A robot's round base, 215 mm across with a foot 16 mm thick, has to stand on top of a steel column, and this is the plate between them. Seen from the column's axis, the base has six M10 clearance holes on a 196 mm circle, the first at 30° from the X axis, and two holes for 8 mm dowels on the same circle, on the X axis. Below is a tube of 180 mm outside diameter and 5 mm wall, with ribs 12 mm thick on the X and Y axes. The ribs' inner corners are cut away, so they touch the plate only from 110 to 123 mm from the column's axis. The arm reaches 1,750 mm, so any tilt of the base grows about eightfold at its tool. The peak tipping moment is 1,300 N m. We build 300 a year, for indoor use.

Tilt matters most, so the base gets a machined seat. The blank is 20 mm plate, laser-cut to 250 mm square, and a strip 220 mm wide is milled 1 mm deep right across it. The 215 mm foot lies inside that strip, on 19 mm of steel. The strip is milled, and the dowel holes are reamed, only after the plate is welded to the tube and ribs, because the heat of welding would pull a finished seat out of flat and the holes out of place.

The six M10 threads go right through. At 1,300 N m the most loaded screw sees 4 x 1,300 / (6 x 0.196) = 4.4 kN, which a thread of up to 19 mm in steel carries easily. Threading the plate itself also avoids nuts underneath, where the tube's wall is only a few millimetres from the screws.

The two dowel holes are 0.02 mm under 8 mm, so the pins press in and stay when the base is lifted off. Mild steel S235 welds to the tube and ribs below.

The model, in CadQuery:

```python
"""Top plate."""

import cadquery as cq

PRESS = 0.02
TOP_SIDE = 250
TOP_T = 19
PLATE_CORNER = 12
TOP_STOCK = 1
TOP_SEAT = 220
BASE_M = 10
BASE_SCREWS = 6
BASE_PCD = 196
BASE_PIN = 8


def make_top_plate():
    top = cq.Workplane("XY", origin=(0, 0, TOP_T))
    seat = top.box(TOP_SIDE, TOP_SEAT, TOP_STOCK, centered=(True, True, False))
    return (
        cq.Workplane("XY")
        .rect(TOP_SIDE, TOP_SIDE)
        .extrude(TOP_T + TOP_STOCK)
        .edges("|Z")
        .fillet(PLATE_CORNER)
        .cut(seat)
        .copyWorkplane(top)
        .polarArray(BASE_PCD / 2, 180 / BASE_SCREWS, 360, BASE_SCREWS)
        .hole(BASE_M)
        .copyWorkplane(top)
        .polarArray(BASE_PCD / 2, 0, 360, 2)
        .hole(BASE_PIN - PRESS)
    )


result = make_top_plate()
```
